Please design the driven gear on a toy car's rear axle. It gives 4 to 1 from a nylon pinion with 12 teeth, module 0.5, 20°, shifted by +0.3 and 0.05 mm thin at the teeth.

The datum is the axle's centre and the mid-plane of the motor's mount. The pinion's axis is 15.0 mm above the axle on the floor and 15.2 mm with the car lifted. Its teeth lie from 3.5 to 8.5 mm to one side of the mid-plane. The axle is plain 2.0 mm steel and shifts 0.3 mm either way. The mount is 3 mm thick and ends at least 4.0 mm above the axle. The floor is 18.5 mm below, and 5 mm must stay free. The motor stalls at 1.7 mN m, so the gear must pass up to 6.8 mN m to the axle, at up to 875 rpm unloaded. It runs dry and is pushed on by hand. 20,000 a year.

Four times 12 is 48 teeth. The pinion's +0.3 shift is balanced by -0.3 here, so the nominal centres stay at 0.5 x 60/2 = 15 mm. The tip radius is 12.35 mm, which leaves 6.1 mm above the floor.

The load is small, 1.7/3 = 0.57 N at the teeth, so they are only 2 mm wide. They sit in the middle of the pinion's 5 mm, and the axle's play does not uncover them. Thinning by 0.1 mm and deep roots keep the mesh free as the centres change.

I injection-mould it in acetal, which runs well dry against nylon. The web is 1.4 mm thick inside a rim 2 mm wide.

A narrow gear would wobble on a thin rod, so the hub is 6 mm long in all. At 5.5 mm across it passes under the motor's mount. The bore guides at 2.05 mm, and three ribs, 0.08 mm tight over the last 2 mm, carry the torque. Their grip is to be tested. The flat back gives thumbs a place to push.

The model, in CadQuery:

```python
"""Axle gear. It goes on hub first; the thumbs press on the flat back of its web.

z runs along the axle, away from the motor's mount. z = 0 is the hub's free end, 1 mm from the mount's mid-plane on the pinion's side.
"""

from math import acos, cos, pi, radians, sin, tan
import cadquery as cq

BORE_D, LEAD_IN = 2.05, 0.3  # the bore only guides the 2 mm shaft
CREST_D, CRUSH_RIBS, CRUSH_ARC, CRUSH_RAMP = 1.92, 3, 18, 10  # narrow ribs in the bore grip it 0.08 tight, and go on with a thumb's 25 to 30 N; arc and ramp in degrees
GEAR_GRIP = 2
DRAFT, ROOT_R = 1, 0.3  # of the moulded pieces
MODULE, PRESSURE_ANGLE, SHIFT, DEDENDUM = 0.5, 20, 0.3, 1.4  # it runs freely at centres of 14.85 to 15.25
GEAR_THINNING = 0.1
GEAR_TEETH, GEAR_W = 48, 2
GEAR_WEB, GEAR_RIM_D, GEAR_HUB_D, GEAR_HUB_L = 1.4, 19, 5.5, 6


def shaft_bore(length, grip):
    """The room for a 2 mm shaft, up from its mouth: a lead-in, a guide, and ramped ribs over the last of its length."""
    guide, crest, ribs_from = BORE_D / 2, CREST_D / 2, length - grip
    root = crest + LEAD_IN
    rib = (
        cq.Workplane("XZ")
        .polyline([(root, ribs_from - LEAD_IN / tan(radians(CRUSH_RAMP))), (root, length), (crest, length), (crest, ribs_from)])
        .close()
        .revolve(CRUSH_ARC, (0, 0), (0, 1))
    )
    bore = (
        cq.Workplane("XZ")
        .polyline([(0, 0), (guide + LEAD_IN, 0), (guide, LEAD_IN), (guide, length), (0, length)])
        .close()
        .revolve(360, (0, 0), (0, 1))
    )
    for i in range(CRUSH_RIBS):
        bore = bore.cut(rib.rotate((0, 0, 0), (0, 0, 1), 360 / CRUSH_RIBS * i - CRUSH_ARC / 2))
    return bore


def toothed(teeth, shift, thinning):
    """The outline of an involute spur gear with rounded roots, and a tooth on +x."""
    pitch, alpha = MODULE * teeth / 2, radians(PRESSURE_ANGLE)
    base, tip, root = pitch * cos(alpha), pitch + MODULE * (1 + shift), pitch - MODULE * (DEDENDUM - shift)
    thickness = MODULE * (pi / 2 + 2 * shift * tan(alpha)) - thinning
    foot = root + 0.3 * MODULE

    def flank(radius, k, side):
        roll = acos(base / max(radius, base))
        angle = 2 * pi * k / teeth + side * (thickness / 2 / pitch + tan(alpha) - alpha - tan(roll) + roll)
        return radius * cos(angle), radius * sin(angle)

    radii = [foot + (tip - foot) * (i / 4) ** 1.5 for i in range(5)]
    outline = cq.Workplane("XY").moveTo(*flank(foot, 0, -1))
    for k in range(teeth):
        outline = (
            outline.spline([flank(r, k, -1) for r in radii[1:]], includeCurrent=True)
            .threePointArc(flank(tip, k, 0), flank(tip, k, 1))
            .spline([flank(r, k, 1) for r in radii[-2::-1]], includeCurrent=True)
            .threePointArc(flank(root, k + 0.5, 0), flank(foot, k + 1, -1))
        )
    return outline.close()


web = GEAR_HUB_L - GEAR_WEB
recess = cq.Workplane("XY", origin=(0, 0, web)).circle(GEAR_RIM_D / 2).extrude(-GEAR_W)
hub = cq.Workplane("XY", origin=(0, 0, web)).circle(GEAR_HUB_D / 2).extrude(-web, taper=DRAFT)
gear = (
    toothed(GEAR_TEETH, -SHIFT, GEAR_THINNING)
    .extrude(GEAR_W)
    .translate((0, 0, GEAR_HUB_L - GEAR_W))
    .cut(recess)
    .union(hub)
)
gear = gear.edges("%CIRCLE").filter(lambda e: abs(e.Center().z - web) < 0.01).fillet(ROOT_R)
gear = gear.cut(shaft_bore(GEAR_HUB_L, GEAR_GRIP))

result = gear
```
